In a handheld yarn tester, a hollow stem joins the removable foot to the frame and guides the measuring shaft. Make 3,000 a year. Heights are from the stem's lower end.

- Foot tube: pilot 13.47 mm across, 11.5 mm long, with a 15 mm shoulder that must return to height 0 after cleaning. Three M2 cone-point screws, 2.3 mm up, press on a groove in the pilot and draw the shoulder tight. A sleeve on the tube, 15.3 mm inside, also stops at 0.
- Two bushes for the shaft: bodies 6.03 mm across and 4 mm long, 8 mm rims, outer ends at 11 and 50 mm.
- Collar: fitted from below, 17.7 mm bore, lip seating upward at 7.5 mm, M20 x 1 thread up to 15 mm.
- Housing: 14.3 mm opening round the stem at 35 mm.
- Frame: face at 36 mm, M10 x 1 hole 14.5 mm deep; the joint is tightened hard.
- Load: 13.5 N, at worst on the rim of the 45 mm foot.
- Damp, linty air; no oil.

Foot, collar, bushes and frame all share one axis, so this is a turned part. 303 stainless cuts freely and needs neither oil nor coating against damp.

The socket is 13.5 mm across, giving the pilot 0.03 mm of play, and 12 mm deep, so the tube's shoulder lands before its end does. Outside, 17.5 mm passes through the collar and leaves a 2 mm wall, which is five turns of M2 thread for each screw. The collar's lip seats under a 20 mm threaded band.

One 6 mm bore takes both bushes, which keeps them in line. The shank is 14 mm, to fit the housing's opening, and has two milled flats 12 mm apart for a spanner.

A 2 mm relief lets the M10 thread run out before the shoulder. It is the weakest section, 8.5 mm outside and 6 mm inside: 13.5 N x 22.5 mm / 45 mm³ = 6.7 MPa, which is low for this steel. Tightening the joint loads it far more, so the torque has to be limited.

The part in CadQuery (millimetres):

```python
"""Stem."""

import cadquery as cq

EDGE = 0.3  # chamfer on turned edges
LEAD_IN = 0.2  # at the mouths of close bores
STEM_D, STEM_L = 17.5, 49
SOCKET_D = 13.5
SOCKET_H = 12
FLATS_ACROSS, FLATS_H, FLATS_L, FLATS_R = 12, 24, 7, 3  # for a spanner
COLLAR_THREAD, STEM_THREAD, FINE_PITCH = 20, 10, 1
BAND_FROM, BAND_TO, SHANK_D, SHOULDER_H = 7.5, 15, 14, 36  # the collar's lip seats under the band
SET_SCREWS = 3
SET_D = 2
SET_H = 2.3
SET_ANGLE = 98
RELIEF_W = 2
BUSH_D = 6


def turned(*corners):
    """A round piece from the corners of its half section: diameter, height and, if it has one, chamfer."""
    points = []
    for i, (d, z, *size) in enumerate(corners):
        corner = cq.Vector(d / 2, z)
        if size:
            for other in (corners[i - 1], corners[(i + 1) % len(corners)]):
                side = cq.Vector(other[0] / 2, other[1]) - corner
                points.append(corner + side.normalized() * size[0])
        else:
            points.append(corner)
    section = cq.Workplane("XZ").polyline([(p.x, p.y) for p in points]).close()
    return section.revolve(360, (0, 0), (0, 1))


root, lead = STEM_THREAD - 1.5 * FINE_PITCH, 0.7 * FINE_PITCH
stem = turned((SOCKET_D, 0, LEAD_IN), (STEM_D, 0, EDGE), (STEM_D, BAND_FROM), (COLLAR_THREAD, BAND_FROM, lead), (COLLAR_THREAD, BAND_TO, lead),
              (SHANK_D, BAND_TO), (SHANK_D, SHOULDER_H, EDGE), (root, SHOULDER_H), (root, SHOULDER_H + RELIEF_W),
              (STEM_THREAD, SHOULDER_H + RELIEF_W), (STEM_THREAD, STEM_L, lead), (BUSH_D, STEM_L), (BUSH_D, SOCKET_H), (SOCKET_D, SOCKET_H))

flat_x = FLATS_ACROSS / 2 + FLATS_R
flats = (
    cq.Workplane("XZ", origin=(0, 0, FLATS_H))
    .pushPoints([(-flat_x, 0), (flat_x, 0)])
    .slot2D(FLATS_L + 2 * FLATS_R, 2 * FLATS_R, 90)
    .extrude(SHANK_D, both=True)
)
stem = stem.cut(flats)

set_hole = cq.Workplane("YZ", origin=(0, 0, SET_H)).circle(SET_D / 2).extrude(STEM_D)
for k in range(SET_SCREWS):
    stem = stem.cut(set_hole.rotate((0, 0, 0), (0, 0, 1), SET_ANGLE + k * 360 / SET_SCREWS))

result = stem
```
